Two angular contact bearings, 60 x 78 x 10 mm, stand back to back in a robot's wrist and carry its tool flange. Between their outer rings is a housing shoulder 4.00 mm thick with a bore of 72 mm. What is wanted is the piece between the inner rings, which sit on a 60 mm shaft, are 68.7 mm across, with end faces raised up to 64.4 mm, and are clamped together endwise. The press fits close the pair by 0.05 mm along the axis; 0.02 mm of closing gives the preload of 650 N that we want. Shoulder and fits vary a little from wrist to wrist. Yearly need: 60.

In a back-to-back pair, a longer piece between the inner rings takes preload away. The press fits alone would close the bearings by 0.05 mm, and only 0.02 is wanted. The ring must therefore be 0.03 mm longer than the shoulder: 4.03 mm.

Hundredths decide here, so both ends are ground, and the final length follows from the shoulder and fits measured on each wrist. That costs a grinding step per wrist, but a fixed length would leave the preload to chance.

The ring is turned from C45 hollow bar. Its bore of 60.1 mm slides over the shaft without steering the bearings. At 67 mm outside it covers the raised faces of the inner rings, stays within the rings and clears the housing shoulder by 2.5 mm all round.

CAD program (CadQuery, mm):

```python
"""Bearing spacer. Sets the preload of the angular contact pair, which stands back to back. It is ground to suit each wrist, from the measured shoulder and fits:
longer than the shoulder between the outer rings by what the press fits close the raceways, less the preload."""

import cadquery as cq

FLANGE_BEARING = (60, 78, 10)
BEARINGS_Z = (-190, -176)  # undersides
SPACER_WALL, SPACER_PLAY = 3.5, 0.1
J6_CLOSING, J6_PRELOAD = 0.05, 0.02  # along the axis: what the press fits take out of the pair, and what is left of that as preload (650 N)
INNER_RINGS_Z = (BEARINGS_Z[0], BEARINGS_Z[1] + J6_CLOSING - J6_PRELOAD)

bore, _, wide = FLANGE_BEARING
spacer = (
    cq.Workplane("XY")
    .circle(bore / 2 + SPACER_WALL)
    .circle((bore + SPACER_PLAY) / 2)
    .extrude(INNER_RINGS_Z[1] - INNER_RINGS_Z[0] - wide)
)

result = spacer
```
